- Fixed post in the middle of a planetary mill: it carries the table's shaft and holds the sun gear still.
- Datum: top of the deck, z = 0, on the shaft's axis.
- Deck: 15 thick, hole 141, six 13.5 holes on a circle of 172, for M12 bolts from below. A pulley hub turns below z = -18.
- Bearings: two taper roller 30212, outside 110, cup backs facing each other at z = 33 and 90. Beyond each sits a seal of 110 x 10.
- Sun gear: bore 140, 30 thick, underside at z = 40, six M10 screws on a circle of 172.
- The shaft's flange turns above z = 161; leave 30 under it for driving the seal home.
- A grease nipple M10 at z = 81, facing 150 degrees.
- Loads: 3.6 kN down, 245 N m on the sun, and 1.2 kN sideways turning at z = 428 when jars are misloaded.
- 60 a year, no casting patterns.

Misloaded jars govern. With the bearings' load centres at about z = 11 and 112, the upper one takes 1.2 x (316 + 101)/101 = 5 kN. Cast iron with at least 15 mm round each cup carries that easily, and it turns well from bar, so no pattern is needed.

The body is 141 high, from the deck's underside to z = 126, which leaves 35 under the shaft's flange. A flange of 200 x 40 stands on the deck and carries the sun gear. Above it a neck of 139.97 centres the gear.

The M12 holes from below are drilled 29 deep and the M10 holes from above 24.5. Together that is more than the flange's 40, so the two sets are staggered by 30 degrees.

Inside, a bore of 100 leaves shoulders at z = 33 and 90 for the cups. The bores beyond are ground to 109.97 for a press fit and run on to the ends, so each seal shares its cup's diameter.

The model, in FreeCAD:

```python
"""Main housing."""

import FreeCAD as App
import Part
from FreeCAD import Vector

THICK = 15
DECK_Z = 250
GEAR_Z = 290
HOUSING_NIPPLE = (150, 81)
NECK = 140
HOUSING_PCD = 172
CUP_D = 110
LOWER_CUP, UPPER_CUP = 33, 90  # from the deck
N7 = 0.03
SLIP = 0.03
HOUSING_OUT = [(NECK - SLIP, -THICK), (NECK - SLIP, 0), (200, 0), (200, GEAR_Z - DECK_Z), (NECK - SLIP, GEAR_Z - DECK_Z), (NECK - SLIP, 126)]
CUP_SEAT = CUP_D - N7
HOUSING_IN = [(CUP_SEAT, -THICK), (CUP_SEAT, LOWER_CUP), (100, LOWER_CUP), (100, UPPER_CUP), (CUP_SEAT, UPPER_CUP), (CUP_SEAT, 126)]
PITCH = {10: 1.5, 12: 1.75}  # ISO coarse threads
Z_AXIS = Vector(0, 0, 1)


def blind_threads(body, z, inward, d, start):
    """Tapped two diameters deep below the plane, and drilled three pitches further."""
    holes = []
    for i in range(6):
        pos = Vector(HOUSING_PCD / 2, 0, z)
        drilled = Part.makeCylinder((d - PITCH[d]) / 2, 2 * d + 3 * PITCH[d], pos, inward)
        tapped = Part.makeCylinder(d / 2, 2 * d, pos, inward)
        holes.append(drilled.fuse(tapped).rotated(Vector(0, 0, 0), Z_AXIS, start + 60 * i))
    return body.cut(holes)


points = [Vector(d / 2, 0, z) for d, z in HOUSING_OUT + HOUSING_IN[::-1]]
profile = Part.Face(Part.makePolygon(points + points[:1]))
housing = profile.revolve(Vector(0, 0, 0), Z_AXIS, 360)

# both ends of the neck, then the rim of the flange
circles = [e for e in housing.Edges if isinstance(e.Curve, Part.Circle)]
ends = [e for e in circles if round(e.Curve.Center.z) in (-THICK, 126)]
rim = [e for e in circles if round(e.Curve.Radius) == 100]
housing = housing.makeChamfer(1, ends + rim)

housing = blind_threads(housing, GEAR_Z - DECK_Z, Vector(0, 0, -1), 10, 0)
housing = blind_threads(housing, 0, Vector(0, 0, 1), 12, 30)

turn, z = HOUSING_NIPPLE
nipple = Part.makeCylinder(5, NECK / 4, Vector(NECK / 2, 0, z), Vector(-1, 0, 0))  # M10
nipple = nipple.rotated(Vector(0, 0, 0), Z_AXIS, turn)

result = housing.cut(nipple)
Part.show(result)
```
